Design the fitting that clamps the foot of a rubber boot to the deck of a laboratory mixer. It sits inside the boot, which is closed above, so it can be reached only from under the deck. Datum: the seat on top of the washer.

- Boot foot: soft rubber, mouth 17 mm across, lip 1.3 mm thick; it should be squeezed to 1 mm.
- Stack below the seat: a 24 × 2 mm washer with an 8.4 mm hole, then the 1.5 mm deck with an 8.5 mm hole.
- Underneath: a thin M8 nut, 4 mm high. Something must stop the fitting from turning while the nut is tightened.
- The boot pulls with 8 N.
- Liquid may collect in the boot and must not get through the deck.
- 8,000 a year, in contact with water and 70% ethanol.

I turn it from 6061-T6 bar as a closed mushroom: a solid head inside the boot and an M8 shank through the deck. With no through hole, liquid in the boot stays there.

A spigot 17.6 mm across and 1 mm high stands on the washer. It stretches the 17 mm mouth slightly and sets the squeeze, so nobody can overtighten the rubber. The flange above is 22 mm across and 1.5 mm thick and covers the lip by 2.2 mm. The mouth stretches by 30% to let it in, and its top edge is chamfered for that.

The shank is 8.5 mm long: 3.5 mm for washer and deck, 4 for the nut and 1 to spare. A 2 mm relief under the head lies within the washer, so the nut runs on full thread. A 4 mm hexagon socket, 4 mm deep, is broached into the shank's end, where a key holds it from below.

The model, in OpenSCAD:

```openscad
// Boot clamp.

$fn = 96;

EDGE = 0.5;
SQUEEZE = 0.3;
BOOT_LIP = 1.3;
CLAMP_D = 22;
CLAMP_T = 1.5;
SPIGOT_D = 17.6;
CLAMP_SHANK = 8.5;
CLAMP_RELIEF = [6.4, 2];
CLAMP_KEY = 4;  // a hex key holds the clamp against its nut
CLAMP_PILOT = [4.1, 5];
SPIGOT_H = BOOT_LIP - SQUEEZE;
eps = 0.01;

// A body of revolution about z from [r, z] corners.
module ring(profile) {
    rotate_extrude()
        polygon(profile);
}

top = SPIGOT_H + CLAMP_T;
relief_d = CLAMP_RELIEF[0];
relief_w = CLAMP_RELIEF[1];

module clamp() {
    difference() {
        ring([
            [0, -CLAMP_SHANK],
            [4 - EDGE, -CLAMP_SHANK],
            [4, EDGE - CLAMP_SHANK],
            [4, -relief_w],
            [relief_d / 2, -relief_w],
            [relief_d / 2, 0],
            [SPIGOT_D / 2, 0],
            [SPIGOT_D / 2, SPIGOT_H],
            [CLAMP_D / 2, SPIGOT_H],
            [CLAMP_D / 2, top - EDGE],
            [CLAMP_D / 2 - EDGE, top],
            [0, top]
        ]);
        translate([0, 0, -CLAMP_SHANK - eps]) {
            cylinder(d = CLAMP_PILOT[0], h = CLAMP_PILOT[1] + eps);
            cylinder(r = CLAMP_KEY / 2 / cos(30), h = CLAMP_KEY + eps, $fn = 6);
        }
    }
}

clamp();
```
